A sloping console is held in front of two posts by a hollow bracket at each side. You are designing the bracket's side wall: two to a bracket, 1000 a year.

The datum is the post's front face at the bracket's lower edge. The bracket's front sheet stands 32 mm ahead of the post and curves back to it at the bottom with a 28 mm radius. The console is 40 mm thick and rises forward at 18°. Its lower rear edge lies 15 mm ahead of the post and 117 mm up, and its back wall leans with it. Its 1.2 mm floor is cut away round the brackets; the rim and the back wall start at the floor's upper face. The rim's side stands over the outer wall of each bracket, while the inner wall meets only the back. Bolts hold the bracket to the post at 54 and 104 mm up, inside spacers between the walls.

A helper may lean on the console's front edge with 200 N, about 217 mm ahead of the post.

Leaning on the console tries to tip it forward off its brackets, so the side wall should stand on edge to that load and hold the console's back and, on the outer side, the rim's lower edge as well. I cut it flat by laser from 2 mm DC01, which welds to the bracket's front sheet and to the console.

Just under the console the wall is 32 mm deep. The moment there is about 200 N x 0.2 m = 40 N m. I count only on the two outer walls, since the inner ones have no rim above them. Each outer wall sees 20 N m, or about 60 MPa, without counting the front sheet. DC01 yields at 140 MPa or more, so this holds.

The top edge follows the console's slope 1.2 mm above its underside, at the rim's lower edge. Behind the console the wall runs on upward as a tapering tongue, to 154 mm above the datum. It fills the wedge between the post and the leaning back wall and supports that wall over nearly its full height. The lower front corner has the front sheet's 28 mm radius.

CAD program (FreeCAD, mm):

```python
"""Bracket cheek."""

import FreeCAD as App
import Part
from FreeCAD import Vector
from math import cos, radians, sin, tan

WALL = 2
CONSOLE_AT, CONSOLE_TILT = (-15, 782), 18
CONSOLE_H = 40
CONSOLE_T = 1.2
BRACKET_D = 32
BRACKET_BOTTOM = 665
BRACKET_R = 28


def polar(centre, r, angle):
    return (centre[0] + r * cos(radians(angle)), centre[1] + r * sin(radians(angle)))


def console_z(y):
    """The height of the lower edge of the console's rim."""
    return CONSOLE_AT[1] + (CONSOLE_AT[0] - y) * tan(radians(CONSOLE_TILT)) + CONSOLE_T / cos(radians(CONSOLE_TILT))


def make_bracket_cheek():
    """It reaches up behind the console, and takes a hand's weight on the front edge."""
    heel, crest = (polar(CONSOLE_AT, height, 90 - CONSOLE_TILT) for height in (CONSOLE_T, CONSOLE_H - CONSOLE_T))
    top = [(y, z - BRACKET_BOTTOM) for y, z in ((0, crest[1]), crest, heel, (-BRACKET_D, console_z(-BRACKET_D)))]
    centre = (BRACKET_R - BRACKET_D, BRACKET_R)
    points = [(centre[0], 0), (0, 0), *top, (-BRACKET_D, centre[1])]
    corner = [points[-1], polar(centre, BRACKET_R, 225), points[0]]

    sides = Part.makePolygon([Vector(-WALL / 2, y, z) for y, z in points])
    arc = Part.Arc(*[Vector(-WALL / 2, y, z) for y, z in corner])
    profile = Part.Face(Part.Wire(sides.Edges + [arc.toShape()]))
    return profile.extrude(Vector(WALL, 0, 0))


result = make_bracket_cheek()
Part.show(result)
```
